Please draw the holder for a position sensor under a small gear drive.

The sensor is a size 09 servo potentiometer: 22.2 mm body, 19.05 mm pilot, flange held by three cleats with M2 screws on a 13.3 mm radius. It hangs below the holder with its shaft pointing up, and a sprung split gear, 27 mm across, sits on the shaft above the holder.

Two hexagonal M3 standoffs, 20 mm long, come down from the drive's housing. Measured from the sensor's axis they stand at x = −3, y = ±17.5 mm. The holder screws to their ends from below.

The only load is the light drag of the gears. It works in clean air, and we need 200 a year.

This is a flat plate that must hold the sensor's axis square and in place. It is milled from 6061-T6, 35 × 42 × 4 mm, with 9 mm chamfers at the corners.

The 19.05 mm pilot hole is reamed in the middle, so the sensor centres itself and can be turned to its zero before the cleats are tightened. The three M2 threads lie at 60°, 180° and 300°, which keeps them away from the standoffs. The 4 mm thickness gives them two diameters of thread.

The standoff holes are 3.4 mm for M3 screws. Their 0.2 mm of play each way lets the gear be set into mesh, and the sprung gear takes up what is left. The plate reaches 21 mm to each side, which leaves 1.8 mm of metal outside those holes.

The part in CadQuery (millimetres):

```python
"""Potentiometer holder."""

import math
import cadquery as cq

LEAD_IN = 0.3
CLEARANCE = {2: 2.4, 3: 3.4, 4: 4.5, 5: 5.5, 6: 6.6}
POT_PILOT = 19.05
CLEAT_R = 13.3
SWING_CLEATS = (60, 180, 300)
HOLDER_L = 35
HOLDER_W = 42
HOLDER_T = 4
HOLDER_CORNER = 9
HOLDER_POSTS = [(-3, y) for y in (-17.5, 17.5)]  # a standoff's corner clears the split gear by 1


def polar(radius, angle, centre=(0, 0)):
    return centre[0] + radius * math.cos(math.radians(angle)), centre[1] + radius * math.sin(math.radians(angle))


holder = (
    cq.Workplane("XY")
    .box(HOLDER_L, HOLDER_W, HOLDER_T, centered=(True, True, False))
    .edges("|Z")
    .chamfer(HOLDER_CORNER)
)

# size 09 servo mount
holder = (
    holder.faces(">Z")
    .workplane(origin=(0, 0, 0))
    .hole(POT_PILOT)
    .faces("<Z")
    .edges("%CIRCLE")
    .chamfer(LEAD_IN)
)

holder = (
    holder.faces(">Z")
    .workplane(origin=(0, 0, 0))
    .pushPoints([polar(CLEAT_R, a) for a in SWING_CLEATS])
    .hole(2)
    .faces(">Z")
    .workplane(origin=(0, 0, 0))
    .pushPoints(HOLDER_POSTS)
    .hole(CLEARANCE[3])
)

result = holder
```
